A torch arm made as an open steel channel twists too easily, and this part is to stiffen it. The channel is folded from 3 mm mild steel, 50 mm wide outside with legs 28 mm deep, and runs 225 mm from its end plate to the axis of an upright post; the new part lies between the legs, its outer face 4 mm inside their free edges, and meets the end plate. A torch and its cable pull with 15 N at 250 mm to the side of the post, which is 3.75 N m of twist, and at 490 mm up the post the torch should shift by less than 0.5 mm from this cause; 1,000 arms are made a year.

Left open, the channel has a torsion constant of about 900 mm⁴. Under 3.75 N m it turns 3,750 x 225 / (79,000 x 900) = 0.012 rad, which moves the torch nearly 6 mm at 490 mm up. Thicker sheet would add weight along the whole arm, whereas closing the section changes how it carries the twist.

A flat strip between the legs makes a box of about 47 x 21 mm on its wall centres. Its constant is 4 x 987² x 3 / 136 = 86,000 mm⁴, some 95 times more, and the shift falls to about 0.06 mm.

The strip is laser-cut S235, 3 mm thick to match the channel for welding. It is 43.5 mm wide and 225 mm long, so the box reaches from the end plate to the post, where the twist enters. The space between the legs is 44 mm, and a strip of that full width would not go into a channel folded a few tenths of a millimetre narrow. The welds along both legs bridge the 0.25 mm left on each side.

The part in FreeCAD (millimetres):

```python
"""Arm floor. Closes the channel as far as the post, against twisting"""

import FreeCAD as App
import Part
from FreeCAD import Vector

CRADLE_Y = 60
ARM_W = 50
ARM_T = 3
ARM_PLATE_T = 6
SOCKET_Y = -291
FLOOR_PLAY = 0.25  # on each side, for a channel folded narrow; the welds bridge it

half = ARM_W / 2 - ARM_T - FLOOR_PLAY
y0 = SOCKET_Y + CRADLE_Y + ARM_PLATE_T
floor = Part.makeBox(2 * half, -y0, ARM_T, Vector(-half, y0, 0))

result = floor
Part.show(result)
```
